- Job: the main frame of a 50 g indoor quadcopter. It carries four motors, an upper deck and a strapped-on battery.
- Datum: plate centre, x forward, y left.
- Motors: axes on an 85 mm circle at 45°, 135°, 225° and 315°. Each sits in a rubber mount whose groove, 10.3 mm across and 1.4 mm wide, must be lightly nipped. The mount's flange above is 15 mm across, its bead below 12 mm.
- Deck mounting pattern: the corners of a 25.5 mm square, at 0°, 90°, 180° and 270°. M2 screws hold the deck's standoffs at 0°, 90° and 270°; the hole at 180° stays free.
- Four motor plugs, 3.2 x 4.25 mm and turned 45°, pass up through the plate at (±9.1, ±3.4).
- The battery's plug, 3.4 x 5.6 mm with its long side along the rear right arm, passes the plate's edge at (-7.0, -17.3), in the notch behind the right standoff.
- A battery strap 4 mm wide crosses the middle and passes down through the plate between 5 and 7.5 mm to each side.
- Load: 15 N upward at one motor in a hard landing.
- Dry indoor use. 3,000 a year.

The plate must be light, flat and strong in bending, so I rout it from 1.5 mm glass-epoxy sheet. That also fills the 1.4 mm groove with 0.1 mm of nip. The arms lie along the sheet's fibres.

Each arm narrows to 6 mm at 27 mm from the centre, then widens into a 14 mm ring with a 10.5 mm hole. Four triangular windows leave 4.2 mm ribs that continue the arms through the centre. The nose and tail windows are larger, because two plugs go through each; the side windows pass the strap.

Beside a large window's tip, 29.5 mm from the motor, the arm has 7.0 mm of unbroken width. There 15 N gives 15 x 29.5 / 2.63, about 170 MPa, roughly half the laminate's bending strength. Notches between arms and standoff lobes have 2.5 mm radii to keep cracks from starting there.

The part in CadQuery (millimetres):

```python
"""Arm plate, drawn with its arms along x and y; turned 45° anticlockwise about z, it has x forward and y left."""

import math
import cadquery as cq

WHEELBASE = 85
ARM = WHEELBASE / 2
PLATE = 1.5
POST_SQUARE = 25.5  # Whoop frame pattern
POST_RADIUS = POST_SQUARE / math.sqrt(2)
SCREW_HOLE = 2.2  # clearance for M2
ARM_PLATE_TURN = 45
RING_D = 14
RING_BORE = 10.5
RING_BLEND = 6
WAIST, WAIST_AT = 6, 27
ROOT_SWEEP, TIP_SWEEP = 55, 40  # radii of the arm's edge inside and outside the waist
LOBE_R = 2.7
NOSE_FLANK, SIDE_FLANK = 27, 5  # degrees by which the lobes widen inward
NOTCH_R = 2.5
RIB = 4.2
NOSE_WINDOW, SIDE_WINDOW = 12.1, 9.1  # from the centre to each window's outer edge
WINDOW_R = 1


def turned(x, y, degrees):
    c, s = math.cos(math.radians(degrees)), math.sin(math.radians(degrees))
    return x * c - y * s, x * s + y * c


def about_z(body, degrees):
    return body.rotate((0, 0, 0), (0, 0, 1), degrees)


def arm_shape():
    """One arm along +x, waisted between the body and its motor ring."""
    def edge(x, sweep):
        return x, WAIST / 2 + sweep - math.sqrt(sweep**2 - (x - WAIST_AT) ** 2)

    # the blend's centre, from its distances to the centres of the tip's sweep and the ring
    sweep_y = WAIST / 2 + TIP_SWEEP
    to_sweep, to_ring = TIP_SWEEP - RING_BLEND, RING_D / 2 + RING_BLEND
    span = math.hypot(ARM - WAIST_AT, sweep_y)
    angle = math.atan2(-sweep_y, ARM - WAIST_AT) - math.acos(
        (to_sweep**2 + span**2 - to_ring**2) / (2 * to_sweep * span)
    )
    blend_x = WAIST_AT + to_sweep * math.cos(angle)
    blend_y = sweep_y + to_sweep * math.sin(angle)

    root, waist = edge(0, ROOT_SWEEP), (WAIST_AT, WAIST / 2)
    tip = (WAIST_AT + TIP_SWEEP * math.cos(angle), sweep_y + TIP_SWEEP * math.sin(angle))
    share = RING_D / 2 / to_ring
    ring = (ARM + (blend_x - ARM) * share, blend_y * share)

    return (
        cq.Workplane("XY")
        .moveTo(*root)
        .threePointArc(edge(WAIST_AT / 2, ROOT_SWEEP), waist)
        .tangentArcPoint(tip, relative=False)
        .tangentArcPoint(ring, relative=False)
        .tangentArcPoint((ring[0], -ring[1]), relative=False)
        .tangentArcPoint((tip[0], -tip[1]), relative=False)
        .tangentArcPoint((waist[0], -waist[1]), relative=False)
        .tangentArcPoint((root[0], -root[1]), relative=False)
        .close()
        .extrude(PLATE)
    )


def lobe_shape(flank):
    """A standoff's lobe along +x, widening toward the body."""
    x, y = turned(0, LOBE_R, -flank)
    foot = y + (POST_RADIUS + x - WAIST) * math.tan(math.radians(flank))
    return (
        cq.Workplane("XY")
        .moveTo(POST_RADIUS + x, y)
        .lineTo(WAIST, foot)
        .lineTo(WAIST, -foot)
        .lineTo(POST_RADIUS + x, -y)
        .threePointArc((POST_RADIUS + LOBE_R, 0), (POST_RADIUS + x, y))
        .close()
        .extrude(PLATE)
    )


def window_shape(reach):
    """A triangular window along +x, between two ribs."""
    apex = RIB / math.sqrt(2)
    return (
        cq.Workplane("XY")
        .polyline([(apex, 0), (reach, apex - reach), (reach, reach - apex)])
        .close()
        .extrude(PLATE)
        .edges("|Z")
        .fillet(WINDOW_R)
    )


arm, nose, side = arm_shape(), lobe_shape(NOSE_FLANK), lobe_shape(SIDE_FLANK)
nose_window, side_window = window_shape(NOSE_WINDOW), window_shape(SIDE_WINDOW)

plate = arm
for turn in (90, 180, 270):
    plate = plate.union(about_z(arm, turn))
for turn in (0, 180):
    plate = plate.union(about_z(nose, turn - ARM_PLATE_TURN))
    plate = plate.union(about_z(side, turn + ARM_PLATE_TURN))

# the sharp corners between arms and lobes lie inside the circle of posts
plate = (
    plate.edges("|Z")
    .filter(lambda e: math.hypot(e.Center().x, e.Center().y) < POST_RADIUS)
    .fillet(NOTCH_R)
)

for turn in (0, 180):
    plate = plate.cut(about_z(nose_window, turn - ARM_PLATE_TURN))
    plate = plate.cut(about_z(side_window, turn + ARM_PLATE_TURN))

result = (
    plate.faces(">Z")
    .workplane(origin=(0, 0, PLATE))
    .polarArray(ARM, 0, 360, 4)
    .hole(RING_BORE)
    .polarArray(POST_RADIUS, ARM_PLATE_TURN, 360, 4)
    .hole(SCREW_HOLE)
)
```
